We need the roof of a small quadcopter's body. It covers the electronics and is what people hold when they pick the aircraft up.

Origin midway between the four arm pivots: x right, y to the tail, z up from the body's main joint.

- Frame wall below: half-width 20.8 mm at y −68.7, 26.3 from −29 to 9, 18.4 at 63. Its rim is at z 10.5, but rises to 11.9 ahead of y −54.5 and drops to 5.3 between y −29.5 and 32.5. Outriggers with tops at z 10.3 leave the body fore and aft of that.
- Frame floor at z 1.1, with 1.9 mm holes open from below at (±14.7, −46.5) and (±21.3, 22). A collar 1 mm high stands round each of the two front holes, 4.1 mm wide inside at the floor and 4.4 at its top.
- Nose bar, y −70 to −67: a notch in its top, half-width 13.1 at z 7.7 and 15.7 at 10.6, must be closed.
- Electronics reach z 11. Rotor blades sweep over the roof, so stay below z 18.

Dry use, 0 to 35 °C. 100,000 a year.

The roof has to clear parts at z 11 and stay under blades at z 18. I make it a shallow dome of 1,200 mm radius that peaks at z 16.3, cut by flat facets toward the sides. It is injection moulded in ABS with a 1.2 mm wall, and the corners where ceiling and sides meet inside are rounded.

The rim follows the frame's: low between the outriggers, stepped up over them fore and aft. The ends of the steps lean 3°, so the mould can shut there.

Four bosses run down from the roof to the frame's floor, about 3.9 mm across at the foot. The front two stand in the floor's collars, with just under 0.2 mm of play on the diameter. Screws come up through the frame's holes into them, so no screw head shows on top.

At the nose a brow, 25.8 mm wide at its lower edge, comes down into the notch of the bar and leaves 0.1 to 0.2 mm round it. A strip sunk by 0.4 mm frames the centre panel.

CAD program (CadQuery, mm):

```python
"""Canopy. The body's main joint, z 0 in the brief, lies at z 18.7 (SEAM) here; x and y are the brief's."""

import math
import cadquery as cq

WALL = 1.1
DRAFT = 1.0
FINE_DRAFT = 0.5  # ribs, bores and guides
COVE = WALL / 2  # radius of the inside corners between walls
LARGE_PILOT = 1.35
LARGE_BOSS = 4.0
SEAM = 18.7  # the body's main joint
WAIST = 26.3
FLOOR_TOP = SEAM + WALL
SKIRT_Z = 24
RIM_Z = 29.2
NOSE_TOP = 30.6
SKIRT_FRONT, SKIRT_REAR = -29, 32
BODY_SCREWS = [(side * x, y) for x, y in ((14.7, -46.5), (21.3, 22)) for side in (-1, 1)]
CANOPY_WALL, CANOPY_FRONT, CANOPY_TAIL = 1.2, -68.5, 63.3
DECK_R, DECK_Y, DECK_Z = 1200, 8, 35
FLANK = [(16.1, 63, 34.5), (21.7, -19, 34.5), (26.6, 4, 24)]
SHOULDER_TOP = [(25.6, -30, 34.1), (22.3, -68, 32.4), (28.5, -35, 32.9)]
SHOULDER_PLAN = [(27.6, CANOPY_FRONT), (28.8, -35), (21.9, -18)]
WING_ROOT, WING_TIP, WING_TOP = (16.6, 62, 33.2), (29.5, 26, 31), 33.4
WING_FACETS = [[WING_ROOT, WING_TIP, (21, 3, 33.3)], [WING_ROOT, WING_TIP, (21.7, 60, 30.7)]]
WING_PLAN = [(20.9, 2), (29.8, 26), (22, 60), (18.5, CANOPY_TAIL), (0, CANOPY_TAIL)]
PANEL_PLAN, PANEL_R, PANEL_STEP = [(21, -4), (10.6, 59.6)], 4, 0.4
SCOOP_R, SCOOP_Y, SCOOP_Z = 480, -1.4, 35.07
SCOOP_SIDE = [(13, CANOPY_FRONT, 30.4), (14.2, CANOPY_FRONT, 32.6), (12.8, -24, 34.5)]
BROW_HALF, BROW_Z = 12.9, 26.5
FASCIA_BAR = [(16.5, 23.9), (20.1, 29.3), (15.7, 29.3), (13.1, 26.4)]  # x, z
WINDOW_Z = FASCIA_BAR[1][1]


def lean(height, draft=DRAFT):
    return abs(height) * math.tan(math.radians(draft))


def both_sides(half):
    """The closed outline whose right half runs through these points."""
    return [*half, *((-x, y) for x, y in reversed(half) if x)]


def pad(xs, ys, z0, z1, draft=0):
    """A block that spans xs and ys at z0 and narrows toward z1."""
    (x0, x1), (y0, y1) = xs, ys
    return (
        cq.Workplane("XY", origin=((x0 + x1) / 2, (y0 + y1) / 2, z0))
        .rect(x1 - x0, y1 - y0)
        .extrude(z1 - z0, taper=draft)
    )


def posts(places, d, z0, z1, draft=FINE_DRAFT):
    """Bosses or holes that are d across at z0 and narrow toward z1."""
    height = abs(z1 - z0)
    cone = cq.Solid.makeCone(
        d / 2, d / 2 - lean(height, draft), height, cq.Vector(0, 0, 0), cq.Vector(0, 0, z1 - z0)
    )
    return (
        cq.Workplane("XY", origin=(0, 0, z0))
        .pushPoints(places)
        .eachpoint(lambda loc: cone.moved(loc), True)
    )


def span(width, centre=0):
    return centre - width / 2, centre + width / 2


def facet(points, inset=0):
    """The plane through three points, facing up, sunk by inset."""
    a, b, c = (cq.Vector(p) for p in points)
    normal = (b - a).cross(c - a).normalized()
    if normal.z < 0:
        normal = normal * -1
    return cq.Plane(origin=a - normal * inset, normal=normal)


def skirts(plan):
    """Drafted upright facets along a line that runs anticlockwise round the canopy."""
    facets = []
    for a, b in zip(plan, plan[1:]):
        inward = cq.Vector(a[1] - b[1], b[0] - a[0], 0).normalized() * lean(10)
        facets.append([(*a, SKIRT_Z), (*b, SKIRT_Z), (cq.Vector(*a, SKIRT_Z + 10) + inward).toTuple()])
    return facets


def flipped(facets):
    return [[(-x, y, z) for x, y, z in f] for f in facets]


def faceted(xs, ys, top, facets, inset, keep_top=False):
    body = pad(xs, ys, SKIRT_Z - (1 if inset else 0), top)
    for points in facets:
        waste = cq.Workplane(facet(points, inset)).rect(500, 500).extrude(-300 if keep_top else 300)
        body = body.cut(waste)
    return body


def dome(inset):
    return (
        cq.Workplane("XY")
        .sphere(DECK_R - inset)
        .rotate((0, 0, 0), (0, 1, 0), 90)
        .translate((0, DECK_Y, DECK_Z - DECK_R))
    )


def is_eave(face, edge):
    """Whether the leaning side lies below this edge, not above it."""
    normal = face.normalAt()
    uphill = cq.Vector(0, 0, 0.05) - normal * (0.05 * normal.z)
    above = edge.positionAt(0.5) + uphill
    return face.distance(cq.Vertex.makeVertex(*above.toTuple())) > 0.001


def coved(room, radius):
    """The hollow with its ceiling rounded into its leaning sides; only the eaves are rounded if the valleys lack space."""
    solid = room.findSolid()
    ceiling = [edge for face in solid.Faces() if face.normalAt().z > 0.8 for edge in face.Edges()]
    sides = [face for face in solid.Faces() if 0.01 < face.normalAt().z < 0.6]
    joints = [
        (face, edge)
        for face in sides
        for edge in face.Edges()
        if any(edge.isSame(other) for other in ceiling)
    ]
    every = [edge for _, edge in joints]
    eaves = [edge for face, edge in joints if is_eave(face, edge)]
    for edges in (every, eaves):
        try:
            rounded = solid.fillet(radius, edges)
        except Exception:
            continue
        if rounded.isValid():
            return cq.Workplane(obj=rounded)
    raise ValueError("the hollow's corners cannot be rounded")


def canopy_body(inset=0, cove=0):
    """The canopy's outside; with an inset, the room under it, which is open at the nose and has its corners rounded by cove."""
    wide, high = span(70), DECK_Z + 2
    middle = [FLANK, *skirts([(WAIST, 0), (WAIST, 1)]), *skirts(WING_PLAN[2:4])]
    shoulder = [SHOULDER_TOP, *skirts(SHOULDER_PLAN)]
    wing = faceted((12, 35), (0, 70), WING_TOP - inset - cove / 2, [*WING_FACETS, *skirts(WING_PLAN)], inset)

    scoop = faceted(
        wide, (CANOPY_FRONT - 30, -12), high, [SCOOP_SIDE, *flipped([SCOOP_SIDE])], inset, keep_top=True
    ).cut(
        cq.Workplane("YZ", origin=(-40, SCOOP_Y, SCOOP_Z - SCOOP_R)).circle(SCOOP_R - inset).extrude(80)
    )

    # sunk strip round the raised centre panel
    panel = (
        cq.Workplane("XY")
        .polyline(both_sides([(PANEL_PLAN[0][0] + 1, PANEL_PLAN[0][1] - 6), PANEL_PLAN[1]]))
        .close()
    )
    if inset:
        panel = panel.offset2D(-inset, "intersection")
    panel = panel.extrude(high).edges("|Z").edges(">Y").fillet(PANEL_R - inset)
    border = (
        pad(span(60), (PANEL_PLAN[0][1] + 1, 70), RIM_Z, high)
        .cut(panel)
        .cut(dome(inset + PANEL_STEP))
    )

    body = faceted(
        wide, (SKIRT_FRONT - 1, 70), high, [*middle, *flipped(middle), *skirts(WING_PLAN[3:])], inset
    ).union(
        faceted(
            wide,
            (CANOPY_FRONT - (20 if inset else 0), SHOULDER_PLAN[2][1] + 2),
            high,
            [*shoulder, *flipped(shoulder)],
            inset,
        )
    )
    if not cove:
        body = body.union(wing).union(wing.mirror("YZ"))
    body = body.intersect(dome(inset)).cut(scoop).cut(border)
    if cove:  # the wings' hollows are rounded on their own
        wing = coved(wing, cove)
        body = coved(body, cove).union(wing).union(wing.mirror("YZ"))
    return body


def over_outriggers():
    """What the canopy's rim leaves free ahead of and behind its skirt."""
    front = pad(span(160), (-120, SKIRT_FRONT), SKIRT_Z - 2, RIM_Z, draft=3)
    rear = pad(span(160), (SKIRT_REAR, 120), SKIRT_Z - 2, RIM_Z, draft=3)
    return front.union(rear)


# the brow comes down into the nose fascia
brow = (
    cq.Workplane("XY", origin=(0, CANOPY_FRONT + 0.65, BROW_Z))
    .rect(2 * BROW_HALF, 1.1)
    .workplane(offset=WINDOW_Z + 0.1 - BROW_Z)
    .rect(2 * FASCIA_BAR[2][0] - 0.4, 1.2)
    .workplane(offset=WING_TOP - WINDOW_Z - 0.1)
    .rect(2 * FASCIA_BAR[2][0], 1.3)
    .loft(ruled=True)
)
inside = brow.union(posts(BODY_SCREWS, LARGE_BOSS + 0.2, DECK_Z, FLOOR_TOP))
above = pad(span(80), span(160), RIM_Z - 0.5, RIM_Z + 19.5).cut(canopy_body(CANOPY_WALL / 2))

canopy = (
    canopy_body()
    .cut(canopy_body(CANOPY_WALL, COVE))
    .cut(over_outriggers())
    .union(inside.cut(above))
    .cut(posts(BODY_SCREWS, LARGE_PILOT + 0.05, FLOOR_TOP, NOSE_TOP))
)

result = canopy
```
